Behind a small hatch on each side of a pallet vehicle sit a pendant socket and a brake release button. This part holds both.

- They stand behind a 98 x 40 mm window with 12 mm corners, in a frame plate 10 mm thick. A 2 mm cover lies outside that, then the hatch.
- Both devices need a 22.3 mm hole. Their centres are 50 mm apart, on the window's centre line.
- Heads are 30 mm across and 10 mm high, and must not touch the hatch.
- Each device has 13 mm of thread behind its head, for a nut 5 mm thick and 27 mm across flats.
- Inside the frame, a deck's surface lies 27 mm below the window's centre line.
- Load: a firm push by thumb, and a plug pulled by hand.
- 40 a year; damp air.

The devices can't be mounted in the frame itself: 10 mm of plate and a 5 mm nut need 15 mm of thread, and there are only 13. A thin plate behind the window solves that, and sets the 10 mm heads back within the frame's thickness, clear of the hatch.

I use 3 mm S355, so plate and nut take 8 mm of thread. It is laser-cut, welded to the frame's inner face and coated with it.

The plate is 122 x 52 mm with 4 mm corners. That laps the window by 12 mm at each end, which gives the weld a good seat. Above and below it laps by only 6 mm, because the deck lies 27 mm under the centre line and the plate already reaches 26.

Two 22.3 mm holes, 50 mm apart, leave at least 18 mm between the nuts' corners for a spanner.

CAD program (FreeCAD, mm):

```python
"""Service plate, drawn at its x and z in the vehicle, but with one face on y = 0: the window's centre is at x = -1651, z = 486, with z up from the ground."""

import FreeCAD as App
import Part
from FreeCAD import Vector

SIDES = (-1, 1)
SHEET = 3
PANEL_HOLE = 22.3  # IEC 60947-5-1 hole for 22 mm buttons
HATCH = (-1651, 455)
SERVICE_Z, SERVICE_WINDOW, SERVICE_PITCH = 486, (98, 40), 50  # pendant socket and brake release behind each hatch


def holes(d, points):
    """Round holes through the sheet."""
    return [Part.makeCylinder(d / 2, SHEET, Vector(x, 0, z), Vector(0, -1, 0)) for x, z in points]


SERVICE_HOLES = [(HATCH[0] + s * SERVICE_PITCH / 2, SERVICE_Z) for s in SIDES]

width, height = SERVICE_WINDOW[0] + 24, SERVICE_WINDOW[1] + 12
plate = Part.makeBox(width, SHEET, height, Vector(HATCH[0] - width / 2, -SHEET, SERVICE_Z - height / 2))
corners = [e for e in plate.Edges if e.BoundBox.YLength > SHEET / 2]
plate = plate.makeFillet(4, corners)
plate = plate.cut(holes(PANEL_HOLE, SERVICE_HOLES))

result = plate
Part.show(result)
```
